A camera drone carries its battery and action camera on its roof, 0.42 kg together. In a hard pull-out they press down with 29 N. Please design that roof.

It rests on eight posts, 5 mm across with M3 threads, at x ±14 and y 77, 29, −29 and −68, measured from the frame's centre with y toward the nose. The screws go in from above.

The battery is held by a 20 mm strap and should be able to sit forward or aft. Its plug, 16 by 8 mm, has to pass down to the boards near the middle. A 19 mm wide camera sits between the front posts and tilts upward, so leave its view open. The propellers sweep past at x ±23.

Yearly need: 500. The workshop routes flat sheet, excluding carbon and glass fibre, with a 2.5 mm cutter. Keep the weight down.

A strip 34 mm wide and 151 mm long covers all eight posts and stays 6 mm inside the propellers. It is routed from 2 mm phenolic laminate, which is light and doesn't conduct where the battery lead rubs.

The lead window is 20 by 12.5 mm, so the plug drops through. It leaves two 7 mm rails, the narrowest section between the middle posts. With the whole 29 N at the centre of that 58 mm span, the moment is 420 N mm and the stress stays below 50 MPa, about half of what the laminate takes.

Two pairs of slots, 27.6 mm long, take the strap at y 15.3 or −38.3. At the nose a notch 20 mm wide opens the plate above the camera, and the prongs beside it carry the front screws. A further window behind the notch and a shallow notch at the tail complete the outline.

The screw holes are chamfered on top only, so the posts meet a full face.

The part in CadQuery (millimetres):

```python
"""Top plate. Carries the battery and the action camera, with slots for the strap and a window for the battery lead."""

import cadquery as cq

PLATE_T = 2
EDGE_CHAMFER = 0.4
HOLE_CHAMFER = 0.3  # only on top, where the M3 screws go in: the posts bear on a full face
M3_HOLE = 3.2
STANDOFF_X = 14
NOSE_Y, MIDDLE_Y, TAIL_Y = 77, 29, -68
BODY_W = 34
END_MARGIN = 3  # beyond the end standoffs
NOSE_END, TAIL_END = NOSE_Y + END_MARGIN, TAIL_Y - END_MARGIN
CORNER_R = 2
WINDOW_W = 20
PRONG_R = 1.5
NOSE_NOTCH_Y, NOSE_NOTCH_R = 63.8, 6.5
CAMERA_WINDOW, CAMERA_WINDOW_R = (35.8, 58.7), 6
LEAD_WINDOW, LEAD_WINDOW_R = (-17.5, -5), 5
SLOT_YS = (15.3, -38.3)  # middles of the two pairs of strap slots
SLOT_L, SLOT_W, SLOT_END_W = 27.6, 6.8, 5
SLOT_TAPER, SLOT_FLANK_R, SLOT_END_R = 4.5, 18, 1.5
SLOT_X = (WINDOW_W - SLOT_W) / 2
TAIL_NOTCH = [(7.6, TAIL_END, 1.5), (6, -65.3, 4.5)]


def both_sides(corners):
    """Corners on the right, followed by their mirror images on the left."""
    return [*corners, *((-x, y, *rest) for x, y, *rest in reversed(corners) if x)]


def both_ends(corners):
    """Corners ahead of the x axis, followed by their mirror images behind it."""
    return [*corners, *((x, -y, *rest) for x, y, *rest in reversed(corners) if y)]


def rounded(corners):
    """A piece as thick as the plate, inside a ring of rounded corners."""
    piece = cq.Workplane("XY").polyline([c[:2] for c in corners]).close().extrude(PLATE_T)
    for x, y, radius in corners:
        piece = piece.edges(cq.selectors.NearestToPointSelector((x, y, PLATE_T / 2))).fillet(radius)
    return piece


def window(span, radius):
    """A window on the centre line, from one y to another."""
    return (
        cq.Workplane("XY")
        .center(0, sum(span) / 2)
        .rect(WINDOW_W, span[1] - span[0])
        .extrude(PLATE_T)
        .edges("|Z")
        .fillet(radius)
    )


INNER_SCREW_AT = (STANDOFF_X, MIDDLE_Y)
INNER_HOLES = both_sides(both_ends([INNER_SCREW_AT]))  # front right, rear right, rear left, front left
NOSE_HOLES = both_sides([(STANDOFF_X, NOSE_Y)])
TAIL_HOLES = both_sides([(STANDOFF_X, TAIL_Y)])
TOP_HOLES = NOSE_HOLES + INNER_HOLES + TAIL_HOLES

side = [
    (WINDOW_W / 2, NOSE_NOTCH_Y, NOSE_NOTCH_R),
    (WINDOW_W / 2, NOSE_END, PRONG_R),
    (BODY_W / 2, NOSE_END, PRONG_R),
    (BODY_W / 2, TAIL_END, CORNER_R),
    *TAIL_NOTCH,
]
slot = rounded(
    both_sides(
        both_ends(
            [
                (SLOT_END_W / 2, SLOT_L / 2, SLOT_END_R),
                (SLOT_W / 2, SLOT_L / 2 - SLOT_TAPER, SLOT_FLANK_R),
            ]
        )
    )
)

plate = (
    rounded(both_sides(side))
    .cut(window(CAMERA_WINDOW, CAMERA_WINDOW_R))
    .cut(window(LEAD_WINDOW, LEAD_WINDOW_R))
)
for x, y in both_sides([(SLOT_X, y) for y in SLOT_YS]):
    plate = plate.cut(slot.translate((x, y, 0)))

# the outline and the windows, on both faces
plate = plate.faces("|Z").edges().chamfer(EDGE_CHAMFER)

plate = (
    plate.faces(">Z")
    .workplane(origin=(0, 0, 0))
    .pushPoints(TOP_HOLES)
    .cskHole(M3_HOLE, M3_HOLE + 2 * HOLE_CHAMFER, 90)
)

result = plate
```
